A mower blade must swing freely on its carrier at 3,000 rpm, fold back when it hits a stone and come off with one spanner from below. The blade's root is 4.76 mm thick with a 20.6 mm hole and lies against the carrier's underside, our datum. The carrier is 9.5 mm thick, with a 14.8 mm reamed hole countersunk to 16 mm, and a fixed M12 nut stands 10 mm high on top. The cutting plane is 10 mm below the root's lower face, and nothing may reach it. The blade pulls outward with 5.5 kN, amid sand and wet grass. At two a machine, we need 1,000 a year.

The pin is hinge, shear pin and bolt in one. I turn it from tempered 42CrMo4 hexagon bar, so the 30 mm head needs no milling. The head is 8 mm high, which keeps it 1.6 mm above the cutting plane when the blade is up against the carrier, and 2 mm when the blade rests on the head.

The journal is 19.96 mm in diameter and 5.16 mm long, which leaves the blade 0.4 mm of end play once the shoulder seats. The fillet under the head has a radius of 0.5 mm. Standing on the head's face, it would be 0.1 mm higher than the play, and the blade's pull would drive the square edge of its hole up the fillet and wedge the blade against the carrier. I therefore sink the fillet into a turned groove in the head's underside, 1 mm wide and 0.6 mm deep. The journal runs straight past the head's face, so the blade lies flat on the head and has its full play. Head and journal are induction hardened, because sand grinds there.

A thread should not carry the blade's pull. A 14.75 mm spigot, 5.5 mm long, fits the reamed hole and takes it: 5,500 / 171 mm² = 32 MPa in shear, and about 45 MPa in bending at the carrier's face. The countersink clears the small fillet at the spigot's root.

The M12 end is 16 mm long and runs through the nut. It is tightened to 75 N m on bare steel, with thread lock renewed at each blade change.

The model, in CadQuery:

```python
"""Blade pin. A hexagon head on z = 0, the blade's journal, a spigot that takes the shear in the carrier, then an M12 end.
Its shoulder seats on bare steel, at 75 N m, with medium-strength thread lock that is renewed with each blade.
The fillet under its head is sunk in a groove, so that the square edge of the blade's hole can't ride up it.
It is drawn upside down: in the mower the head points down, and the carrier's underside lies at z = -5.16."""

from math import sqrt
import cadquery as cq

PLATE_T = 4.76
NUT_PILOT = {5: 7, 6: 8, 8: 10.5, 12: 14.8}  # the sheet's hole for a DIN 929 weld nut
BLADE_PIN_L = PLATE_T + 0.4
BLADE_PIN_D = 20
BLADE_PIN_HEAD = (30, 8)
BLADE_PIN_GROOVE = (1, 0.6, 0.5)  # in the head's underside: width, depth, the fillet's radius
BLADE_PIN_SEAT_L = 5.5
BLADE_PIN_THREAD_L = 16


def spin(profile):
    """Revolves a closed profile (radius, z) about the z axis."""
    return profile.revolve(360, (0, 0), (0, 1))


BLADE_PIN_SEAT_D, BLADE_PIN_SEAT = NUT_PILOT[12] - 0.05, BLADE_PIN_L + BLADE_PIN_SEAT_L


def hex_body(flats, high):
    r, edge = flats / 2, flats / 16
    corners = [(r, high), (1.2 * r, high - 1.3 * edge), (1.2 * r, high)]
    return (
        cq.Workplane("XY")
        .polygon(6, 2 * flats / sqrt(3))
        .extrude(high)
        .cut(spin(cq.Workplane("XZ").polyline(corners).close()))
    )


journal, seat, tip = (BLADE_PIN_D - 0.04) / 2, BLADE_PIN_SEAT_D / 2, -BLADE_PIN_SEAT - BLADE_PIN_THREAD_L
shank = spin(
    cq.Workplane("XZ")
    .moveTo(0, 1)
    .lineTo(journal, 1)
    .lineTo(journal, -BLADE_PIN_L)
    .lineTo(seat + 0.5, -BLADE_PIN_L)
    .tangentArcPoint((seat, -BLADE_PIN_L - 0.5), relative=False)
    .lineTo(seat, 0.5 - BLADE_PIN_SEAT)
    .lineTo(seat - 0.5, -BLADE_PIN_SEAT)
    .lineTo(6, -BLADE_PIN_SEAT)
    .lineTo(6, tip + 1)
    .lineTo(5, tip)
    .lineTo(0, tip)
    .close()
)

width, depth, r = BLADE_PIN_GROOVE
groove = spin(
    cq.Workplane("XZ")
    .moveTo(journal, 0)
    .lineTo(journal + width, 0)
    .lineTo(journal + width, depth)
    .lineTo(journal + r, depth)
    .tangentArcPoint((journal, depth - r), relative=False)
    .close()
)

result = hex_body(*BLADE_PIN_HEAD).union(shank).cut(groove)
```
